In a cable plug's gland, the cable's outer braid must be clamped to the plug's metal shell all round. Datum: the shell's end face; distances in mm towards the cable.
- The end face is flat between diameters 12.5 and 14.0. The braid is spread over it.
- Two plastic legs of the contact insert end at 0, between radii 5.3 and 6.0. They need something to stand on.
- The jacket measures 11.3 to 11.9 and needs a stop. Cores in a bundle of 8.2 pass on into the shell, with the braid round them as far as the end face.
- The nut that clamps this part has a bore of 14.2, then a cone at 30 degrees to the axis, from 14.2 at 1.2 to 13.5 at 1.8. A rubber seal follows.
- The part slides on over the jacket. It must conduct. 20,000 a year.

A small round part that conducts and takes a wedge's pressure is best turned, here from brass tube.

It is 14.1 mm outside, so it centres in the nut, and 1.9 mm long. The rear edge is a cone at the nut's own 30 degrees. Tightening the nut therefore drives the flat front face squarely onto the braid.

The 12.0 mm bore slides over the thickest jacket, 11.9. At the front a lip closes it to 10.5 mm over a length of 0.8. The lip does two jobs. The jacket's end meets it, which sets how far the ring goes on, and the insert's legs stand on its other side. Cores and braid still pass through.

A bevel of 0.1 mm at the bore's rear edge helps it onto the jacket.

The model, in FreeCAD:

```python
"""Braid ring. Z runs towards the cable; the shell's end face, the brief's datum, lies at z = PLUG_BODY_END."""

import math
import FreeCAD as App
import Part
from FreeCAD import Vector

PLUG_BODY_END = 59.7
NUT_BORE = 13.5
BRAID_RING, GLAND_ANGLE = (14.1, 12, 1.9), 30  # outside, bore, length; it slides over the jacket, and the nut's first cone clamps it on the braid
BRAID_LIP = (10.5, 0.8)  # it lies against the jacket's end, and the socket insert's legs stand on it: bore, length


def slope(length, degrees):
    return length * math.tan(math.radians(degrees))


def half_section(points):
    """The section of a round piece from (diameter, z) points."""
    corners = [Vector(d / 2, 0, z) for d, z in points]
    return Part.Face(Part.makePolygon(corners + corners[:1]))


JACKET_END = PLUG_BODY_END + BRAID_LIP[1]
GLAND_Z = PLUG_BODY_END + BRAID_RING[2]


def gland_cone(d):
    """The point of that diameter on the cone where nut and braid ring meet."""
    return d, GLAND_Z - 0.1 - slope((d - NUT_BORE) / 2, 90 - GLAND_ANGLE)


BRAID_CONE = [gland_cone(NUT_BORE - 2 * slope(0.1, GLAND_ANGLE)), gland_cone(BRAID_RING[0])]
BRAID_BORE = [(BRAID_RING[1] + 0.2, GLAND_Z), (BRAID_RING[1], GLAND_Z - 0.1), (BRAID_RING[1], JACKET_END), (BRAID_LIP[0], JACKET_END)]

section = half_section([*BRAID_BORE, (BRAID_LIP[0], PLUG_BODY_END), (BRAID_RING[0], PLUG_BODY_END), *BRAID_CONE[::-1]])
ring = section.revolve(Vector(0, 0, 0), Vector(0, 0, 1), 360)

result = ring
Part.show(result)
```
